Please design the frame of a drone's battery hatch, 120 a year. It closes the roof opening, carries a radio window and opens without tools.

Datum: hatch centre, top of the flat rim; nose towards -y. The opening is 205 mm wide and 297 mm long with arched ends. Battery handles rise 7.5 mm above the rim. The window is 1.5 mm thick, about 181 x 285 mm, with a 60 mm antenna under it.

Fixed catch edges 24 mm wide lie at y = ±145, 24 mm below the rim; above them, ramps start at ±147.5. A soft seal 3.2 mm wide and 4 mm thick wants 30% squeeze and pushes with about 30 N. An M3 thumb screw, head 12 mm, enters the roof at y = 156. A lanyard and an antenna lead, tied at x = ±35, y = 138, hold to the hatch when it is open. Sun, dew and showers.

Catches and slotted eyes on one thin ring would need slides in a mould. At 120 a year I sinter it in PA12 and paint it.

The foot is 222 x 314 mm, so it overlaps the opening by 8.5 mm all round. The ring rises 11 mm and carries the window on a 5 mm ledge, with the window's underside 2.5 mm above the handles. The groove is 2.3 mm deep and the frame floats 0.5 mm above the rim: 2.8 mm for a 4 mm seal, 30% squeeze.

At each end a tongue 22 mm wide and 2 mm thick carries a barb with 1.8 mm of hold. Over 23 mm of free length that bends it to 3 x 2 x 1.8 / (2 x 23²) = 1% strain.

Four lugs centre the frame across its width with 0.5 mm of play; lengthways the tongues do, 0.4 mm off the catch edges. The thumb screw's seat has a small foot that stands on the roof, so tightening it doesn't crush the seal. With both barbs at one height, the foot would land just as the tail's barb comes level with its catch edge: there would be no overtravel, and a sintered part that is 0.2 mm out wouldn't snap in there. So the tail's barb catches 0.3 mm lower than the nose's, 24.8 mm below the frame's underside instead of 24.5; the screw then draws the tail down by that 0.3 mm onto the foot, which leaves the seal its 2.8 mm, 30% squeeze. A finger tab at the nose and two slotted eyes at the tail complete it.

CAD program (CadQuery, mm):

```python
"""Hatch frame. Heights count from its underside, which floats 0.5 mm above the rim."""

import math

import cadquery as cq

FRAME_T = 2
CLEAR = {3: 3.4, 4: 4.5, 6: 6.4, 8: 8.5}
HATCH_FOOT, HATCH_TOP = (111, 124, 157), (92, 116, 144)
HATCH_H, HATCH_EDGE, HATCH_LEDGE, SHELL_LEDGE = 11, 1.5, 10, 8.5
WINDOW_T, WINDOW_INSET, WINDOW_LAP = 1.5, 1, 5
GASKET_OUT = 4
GASKET_IN = 8
GASKET_GROOVE = 2.3
HATCH_LIFT = 0.5
TAB_W, TAB_Y, TAB_T = 42, 166, 2.5
TONGUE_W, TONGUE_T, TONGUE_Y, KEEPER_Y, KEEPER_Z, BARB = 22, 2, 144.6, 145, 24, 1.8  # a catch at nose and tail
TAIL_OVERTRAVEL = 0.3  # the tail's barb catches so much lower, to snap in before the lock's foot lands
HATCH_LUG_Y, HATCH_LUG_W, HATCH_LUG_PLAY = 80, 12, 0.5  # four lugs centre it across the opening's width
HATCH_LOCK_Y = 156
LOCK_SEAT_D = 13
LOCK_SEAT_Z = 4.5
LOCK_FOOT_D = 5.5
TETHER_X = 35
TETHER_Y = 138
TETHER_Z = -6
TETHER_EYE, TETHER_SLOT = (5, 7, 14), (3.2, 2)
LOW = (True, True, False)


def hatch_outline(sizes, inset=0, z=0, radius=3):
    half, corner, tip = sizes
    rise = tip - corner
    bow = (half**2 + rise**2) / (2 * rise)  # radius of the bowed ends
    centre = tip - bow
    half, tip = half - inset, tip - inset
    corner = centre + math.sqrt((bow - inset) ** 2 - half**2)
    wire = (
        cq.Workplane("XY", origin=(0, 0, z))
        .moveTo(half, corner)
        .threePointArc((0, tip), (-half, corner))
        .lineTo(-half, -corner)
        .threePointArc((0, -tip), (half, -corner))
        .close()
        .val()
    )
    return cq.Workplane(wire.fillet2D(radius, wire.Vertices())).toPending()


def hatch_loft(*outlines):
    return cq.Workplane(cq.Solid.makeLoft([outline.val() for outline in outlines], True))


barb, foot, side = -KEEPER_Y - BARB, -KEEPER_Z - HATCH_LIFT, HATCH_FOOT[0] - SHELL_LEDGE - HATCH_LUG_PLAY

frame = (
    hatch_outline(HATCH_FOOT).extrude(HATCH_EDGE)
    .union(hatch_loft(hatch_outline(HATCH_FOOT, z=HATCH_EDGE), hatch_outline(HATCH_TOP, z=HATCH_H)))
    .cut(hatch_loft(
        hatch_outline(HATCH_FOOT, HATCH_LEDGE),
        hatch_outline(HATCH_FOOT, HATCH_LEDGE, 4),
        hatch_outline(HATCH_TOP, WINDOW_LAP, 7.5),
    ))
    .cut(hatch_outline(HATCH_TOP, WINDOW_INSET + WINDOW_LAP).extrude(HATCH_H))
    .cut(hatch_outline(HATCH_TOP, WINDOW_INSET, HATCH_H).extrude(-WINDOW_T))
)
gasket = (
    hatch_outline(HATCH_FOOT, GASKET_OUT).extrude(GASKET_GROOVE)
    .cut(hatch_outline(HATCH_FOOT, GASKET_IN).extrude(GASKET_GROOVE))
)
frame = frame.cut(gasket)

# finger tab
tab = (
    cq.Workplane("XY", origin=(0, 5 - TAB_Y + 0.8, 0))
    .box(TAB_W, 11.6, TAB_T, centered=LOW)
    .edges("|Z").fillet(2)
)
frame = frame.union(tab)

# springy tongues with their barbs
tongues = (
    cq.Workplane("YZ")
    .polyline([
        (-TONGUE_Y - 3, 6), (-TONGUE_Y - 3, 0), (-TONGUE_Y - 0.8, 0), (-TONGUE_Y, -1.5), (-TONGUE_Y, foot),
        (barb, foot), (barb, foot - 1.2), (0.8 - TONGUE_Y, foot - 6),
        (TONGUE_T - TONGUE_Y, foot - 6), (TONGUE_T - TONGUE_Y, 7),
    ])
    .close()
    .extrude(TONGUE_W / 2, both=True)
    .mirror("XZ", union=True)
)
# lowers the top of the tail's barb
overtravel = (
    cq.Workplane("XY", origin=(0, TONGUE_Y, foot - TAIL_OVERTRAVEL))
    .box(TONGUE_W, 2 * BARB, TAIL_OVERTRAVEL, centered=(True, False, False))
)
frame = frame.union(tongues).cut(overtravel)

# lugs
lugs = (
    cq.Workplane("XZ", origin=(0, HATCH_LUG_Y, 0))
    .polyline([(side - 2.5, 5), (side - 2.5, -5), (side - 1.5, -5), (side, -2.5), (side, 5)])
    .close()
    .extrude(HATCH_LUG_W / 2, both=True)
    .mirror("YZ", union=True)
    .mirror("XZ", union=True)
)
frame = frame.union(lugs)

# eyes of the lanyard and of the lead's tie
for x in (TETHER_X, -TETHER_X):
    eye = cq.Workplane("XY", origin=(x, TETHER_Y, TETHER_Z)).box(*TETHER_EYE, centered=LOW)
    slot = (
        cq.Workplane("XY", origin=(x, TETHER_Y, TETHER_Z + FRAME_T))
        .box(TETHER_EYE[0], *TETHER_SLOT, centered=LOW)
    )
    frame = frame.union(eye).cut(slot)

# seat of the lock, with a foot that stands on the shell
seat = (
    cq.Workplane("XY", origin=(0, HATCH_LOCK_Y, 0))
    .circle(LOCK_SEAT_D / 2)
    .extrude(LOCK_SEAT_Z)
    .cut(hatch_outline(HATCH_FOOT, GASKET_OUT - 1).extrude(LOCK_SEAT_Z))
)
lock_foot = cq.Workplane("XY", origin=(0, HATCH_LOCK_Y, 0)).circle(LOCK_FOOT_D / 2).extrude(-HATCH_LIFT)
frame = (
    frame.union(seat)
    .union(lock_foot)
    .copyWorkplane(cq.Workplane("XY", origin=(0, HATCH_LOCK_Y, LOCK_SEAT_Z + HATCH_H)))
    .cboreHole(CLEAR[3], LOCK_SEAT_D, HATCH_H)
)

result = frame
```
